We need the floor of a rolling laptop cabinet, 300 a year, for dry rooms. Datum: centre of its top face, x lengthwise.

- End panels: inner faces at x = ±553.5, each with a rebate 8 deep and 18 high. Trims 3 thick bring the long edges to y = ±292.
- Partition, 18 thick, centred on y = -128, reaching 8 below the top face.
- Casters: M8 bolts from below, on 76 x 44.5 patterns centred at (±470, ±240). Up to 1210 N each.
- Door tracks, 26 wide, lying flat along y = ±269.25; 3 mm screws at x = ±160, ±480.
- Ten 6 mm wire hoops, 102 apart about x = 0; legs at y = -25 and 155, 12 deep.
- Stiffener below: 3.5 mm screws at x = ±102, ±306, ±510, y = 100 and 180.
- Cord clips below: 4.8 mm screws at x = -102, 204, 510, y = -49.35 and -21.35.
- Cord grommet, 60 bore, at (-250, -178).

The floor ties everything together, so most of its features are holes in agreed places. I use 18 mm oak-faced plywood, which fills the ends' rebates, and cut it on a router. The length is 1107 + 2 x 8 = 1123 mm and the width 578 mm, leaving room for the trims.

The partition gets a groove 18.2 mm wide, for glue, and 8 mm deep, which leaves 10 mm of panel.

The caster bolts need nuts on top, but some of these lie under the door tracks. I choose T-nuts and sink their flanges in counterbores 22 mm across and 1.5 mm deep, so the tracks lie flat. The casters push up against the underside, so the nuts only hold them on.

Hoop seats are 6.2 mm holes, 12 mm deep, with room for glue. Screw pilots stop at 15 mm, leaving 3 mm so that they don't break through. Those for the stiffener and cord clips are drilled from below. Clear varnish finishes the panel, with the glue faces left bare.

The model, in FreeCAD:

```python
"""Floor, top face up. z = 0 is the underside, so the brief's datum lies at z = 18."""

import FreeCAD as App
import Part
from FreeCAD import Vector

CASE_L = 1143
CASE_W = 584
PLY = 18
BAND = 3
GLUE_GAP = 0.2
HOUSING, HOUSING_W = 8, PLY + GLUE_GAP  # glued housings and rebates
INSIDE_L, PANEL_W = CASE_L - 2 * PLY, CASE_W - 2 * BAND
HOUSED_L = INSIDE_L + 2 * HOUSING
PILOT = {3: 2, 3.5: 2.5, 4: 2.8, 4.8: 3.4}  # by screw size
PILOT_DEPTH = 15
CLEAT_Y = 140
CLEAT_HOLES = [(x, y) for y in (-40, 40) for x in (-510, -306, -102, 102, 306, 510)]
CLEAT_SCREWS = [(x, CLEAT_Y + y) for x, y in CLEAT_HOLES]
WALL_Y = -137
WIRE, HOOP_PITCH, HOOPS, HOOP_SPAN, HOOP_Y = 6, 102, 10, 180, 65
HOOP_FOOT = 12
HOOP_SEAT_D = WIRE + GLUE_GAP
HOOP_XS = [(i - (HOOPS - 1) / 2) * HOOP_PITCH for i in range(HOOPS)]
HOOP_HOLES = [(x, HOOP_Y + side * HOOP_SPAN / 2) for side in (-1, 1) for x in HOOP_XS]
TRACK_W = 26
TRACK_T = 2.5
TRACK_SCREW_XS = (-480, -160, 160, 480)
DOOR_SETBACK = 2
LANE = TRACK_W - TRACK_T
TRACK_Y = CASE_W / 2 - DOOR_SETBACK - PLY / 2 - LANE / 2
TRACK_SCREWS = [(x, side * TRACK_Y) for side in (-1, 1) for x in TRACK_SCREW_XS]
GROMMET_D, GROMMET_AT = 60, (-250, -178)
CASTER_X, CASTER_Y = 470, 240
PLATE_PITCH = (76, 44.5)
TNUT_D = 10
TNUT_RIM_D = 22
TNUT_RIM = 1.5
CASTERS = [(a * CASTER_X, b * CASTER_Y) for b in (-1, 1) for a in (-1, 1)]
PLATE_HOLES = [(a * PLATE_PITCH[0] / 2, b * PLATE_PITCH[1] / 2) for a in (-1, 1) for b in (-1, 1)]
CASTER_BOLTS = [(x + u, y + v) for x, y in CASTERS for u, v in PLATE_HOLES]
CORD_D = 9.3
HOOK_R = 30
HOOK_Y = -70
TURN_R = HOOK_R + CORD_D / 2
SADDLE_SCREW_YS = (-14, 14)
SADDLES = [(x, HOOK_Y + TURN_R) for x in (-102, 204, 510)]
SADDLE_SCREWS = [(x, y + v) for x, y in SADDLES for v in SADDLE_SCREW_YS]


def cylinders(points, diameter, z, height):
    return [Part.makeCylinder(diameter / 2, height, Vector(x, y, z)) for x, y in points]


housing = Part.makeBox(
    HOUSED_L,
    HOUSING_W,
    HOUSING,
    Vector(-HOUSED_L / 2, WALL_Y + PLY / 2 - HOUSING_W / 2, PLY - HOUSING),
)
# pilots drilled from the underside
cleat_pilots = cylinders(CLEAT_SCREWS, PILOT[3.5], 0, PILOT_DEPTH)
saddle_pilots = cylinders(SADDLE_SCREWS, PILOT[4.8], 0, PILOT_DEPTH)

tnut_bores = cylinders(CASTER_BOLTS, TNUT_D, 0, PLY)
tnut_rims = cylinders(CASTER_BOLTS, TNUT_RIM_D, PLY - TNUT_RIM, TNUT_RIM)
hoop_seats = cylinders(HOOP_HOLES, HOOP_SEAT_D, PLY - HOOP_FOOT, HOOP_FOOT)
track_pilots = cylinders(TRACK_SCREWS, PILOT[3], PLY - PILOT_DEPTH, PILOT_DEPTH)
grommet = cylinders([GROMMET_AT], GROMMET_D, 0, PLY)

floor = Part.makeBox(HOUSED_L, PANEL_W, PLY, Vector(-HOUSED_L / 2, -PANEL_W / 2, 0))
floor = floor.cut(housing)
for holes in (cleat_pilots, saddle_pilots, tnut_bores, tnut_rims, hoop_seats, track_pilots, grommet):
    floor = floor.cut(holes)

result = floor
Part.show(result)
```
